Needed: 4,000 a year of the side member that backs a pressed stack of busbars on the inside of a 90° elbow, one per leg. Datum: crossing of the centre lines at mid-height; the leg runs toward −x, and each x below is the distance out along it; y negative toward the inside, z up.
- Stack: bears on y = −14. A fault pushes it outward with up to 90 N per mm of leg.
- Covers: seat at z = ±31, with rims at y = −68.5 that must not be touched. Each seam needs a sealant bead near the stack.
- Pins to the covers, 6.1 mm, at y = −32: x = 74 and 196 above, 92 and 196 below.
- M10 rods at (200, −53.5) and M6 screws at (249, −56) pass through.
- Earth bar: lies on the stack face and turns the corner on a 5 mm inside radius. Its M6 studs at x = 140 and 225, z = 0, are pressed in against a 12 mm anvil from this side.
- Partner: on the 45° plane. End plate: at x = 263, bedded in sealant.

The fault load bends the face between the two cover seats. With 4 mm flanges the span is 58 mm, so a 6 mm web sees 90 × 58 / 8 / 6 = 109 MPa as a simply supported strip. 6063-T6 yields near 170; a 4 mm web would see 245. The shape is therefore a channel, open away from the stack, extruded and mitred for welding. Within some 20 mm of the weld the yield falls to about 65 MPa, less than the 109. The partner's web props the face there, but the stress beside the weld is still to be tested.

Its flanges are 52.5 mm wide, which covers every pin and screw and stops 2 mm short of the rims. The web meets them in 4 mm radii. A groove 3 mm wide and 1.5 deep runs along each seat, 4 mm from the stack face, and holds the bead.

Stud holes are 13 mm, so the 12 mm anvil reaches the copper. They lie at mid-height, where bending is greatest, so stress round them is still to be tested. The corner is rounded to 6 mm, which clears the earth bar's 5 mm bend. The end stops at x = 261 and leaves 2 mm for sealant.

The model, in FreeCAD:

```python
"""Inner channel."""

import FreeCAD as App
import Part
from FreeCAD import Vector
import math

BAR_H, BAR_T, PE_T = 60, 5, 3
FILM = 0.5  # two layers of 0.25 polyester, class B, unbroken from tip to tip
LINER_T = 0.5
EDGE_LINER_T = 0.25
PHASES = ["L1", "L2", "L3", "N"]
PITCH = BAR_T + 2 * FILM
STACK_W = PE_T + 2 * LINER_T + len(PHASES) * PITCH
STACK_H = BAR_H + 2 * FILM
STACK_Y = {"PE": (PE_T - STACK_W) / 2}
WIDTH = 140
LEG = 263
ROOM_H = STACK_H + 2 * EDGE_LINER_T + 0.5  # the covers seat on the flanges, never on the film
COVER_T = 4  # the floor, in which the rivets bear
WEB_T, FLANGE_T, ROOT_R = 6, 4, 4  # side channels, sized for a fault that spreads the stack
RIM_T, RIM_PLAY = 1.5, 2  # the rims only hide the seam: the stack sets the channels, and rivets hold them there
FLANGE_W = (WIDTH - STACK_W) / 2 - RIM_T - RIM_PLAY
EDGE_R = 0.5
NOSE_R = 6  # the inner channel's corner, clear of the earth bar's bend
GROOVE_W, GROOVE_H, GROOVE_AT = 3, 1.5, 4  # a bead of sealant in each seam, over the web
BED_T = 2  # the channels end so far behind the joint plates, and sealant fills the gap
CHANNEL_END = LEG - BED_T
HANGER_D, HANGER_X, HANGER_Y = 12, 200, 53.5  # for M10 hanger rods
RIVET_Y = 32
RIVET_X = {"A": (74, 53), "B": (92, 33)}  # inner and outer rivet at the mitre, in each hand of cover
RIVET_END_X = (196, 201)
BLOCK_W = 28
BLOCK_X = LEG - BLOCK_W / 2
BOSS_Y = 56
BOLT_HOLE = 7  # ISO 273, coarse
RIVET_HOLE = 6.1
GRIP = COVER_T + FLANGE_T
STUD_X = (140, 225)
ANVIL_HOLE = 13  # in the web: the press's anvil, 12 across, passes it and backs the copper while a stud is clinched


def rivet_places(hand):
    return [(-x, y) for pair in (RIVET_X[hand], RIVET_END_X) for x, y in zip(pair, (-RIVET_Y, RIVET_Y))]


def seam_holes(hand):
    """Diameter: places of the holes through a cover and the flanges under it, on the leg toward -x."""
    return {RIVET_HOLE: rivet_places(hand),
            HANGER_D: [(-HANGER_X, y) for y in (-HANGER_Y, HANGER_Y)],
            BOLT_HOLE: [(-BLOCK_X, y) for y in (-BOSS_Y, BOSS_Y)]}


def channel_section(side):
    """Section with sharp corners, at the channel's end."""
    top = ROOM_H / 2
    near, far = GROOVE_AT - GROOVE_W / 2, GROOVE_AT + GROOVE_W / 2
    half = [(0, top), (near, top), (near, top - GROOVE_H), (far, top - GROOVE_H), (far, top),
            (FLANGE_W, top), (FLANGE_W, top - FLANGE_T), (WEB_T, top - FLANGE_T)]
    outline = half + [(u, -z) for u, z in reversed(half)]
    points = [Vector(-CHANNEL_END, side * (STACK_W / 2 + u), z) for u, z in outline]
    return Part.Face(Part.makePolygon(points + points[:1]))


def long_edges(shape, side, places):
    """Edges along the channel, by distance from the stack and height above or below the middle."""
    found = []
    for e in shape.Edges:
        c = e.CenterOfMass
        if e.Length > LEG and any(math.hypot(c.y * side - STACK_W / 2 - u, abs(c.z) - z) < 0.01 for u, z in places):
            found.append(e)
    return found


def channel(side):
    """Half a side channel, its web against the stack; side is +1 outside the turn."""
    top = ROOM_H / 2
    body = channel_section(side).extrude(Vector(LEG + WIDTH, 0, 0))
    body = body.makeFillet(ROOT_R, long_edges(body, side, [(WEB_T, top - FLANGE_T)]))
    body = body.makeFillet(EDGE_R, long_edges(body, side, [
        (0, top), (FLANGE_W, top), (FLANGE_W, top - FLANGE_T),
        (GROOVE_AT - GROOVE_W / 2, top - GROOVE_H), (GROOVE_AT + GROOVE_W / 2, top - GROOVE_H)]))

    # mitre
    reach = 2 * WIDTH
    beyond = Part.Face(Part.makePolygon([
        Vector(-reach, -reach, -ROOM_H), Vector(reach, -reach, -ROOM_H),
        Vector(reach, reach, -ROOM_H), Vector(-reach, -reach, -ROOM_H)]))
    body = body.cut(beyond.extrude(Vector(0, 0, 2 * ROOM_H)))

    holes = []
    for hand, z in (("A", ROOM_H / 2), ("B", -ROOM_H / 2)):
        for d, places in seam_holes(hand).items():
            holes += [Part.makeCylinder(d / 2, 2 * GRIP, Vector(x, y, z - GRIP)) for x, y in places if y * side > 0]
    return body.cut(holes)


def stud_places():
    """Points on the earth bar's far face, from which the anvil's holes are cut toward -y."""
    return [Vector(-x, STACK_Y["PE"] + PE_T / 2, 0) for x in STUD_X]


part = channel(-1)

face = -STACK_W / 2
centre = face - NOSE_R
mid = centre + NOSE_R * math.sqrt(0.5)
start, corner, end = Vector(centre, face, -ROOM_H), Vector(face, face, -ROOM_H), Vector(face, centre, -ROOM_H)
nose = Part.Wire([
    Part.LineSegment(start, corner).toShape(),
    Part.LineSegment(corner, end).toShape(),
    Part.Arc(end, Vector(mid, mid, -ROOM_H), start).toShape()])
part = part.cut(Part.Face(nose).extrude(Vector(0, 0, 2 * ROOM_H)))

part = part.cut([Part.makeCylinder(ANVIL_HOLE / 2, FLANGE_W, p, Vector(0, -1, 0)) for p in stud_places()])

result = part
Part.show(result)
```
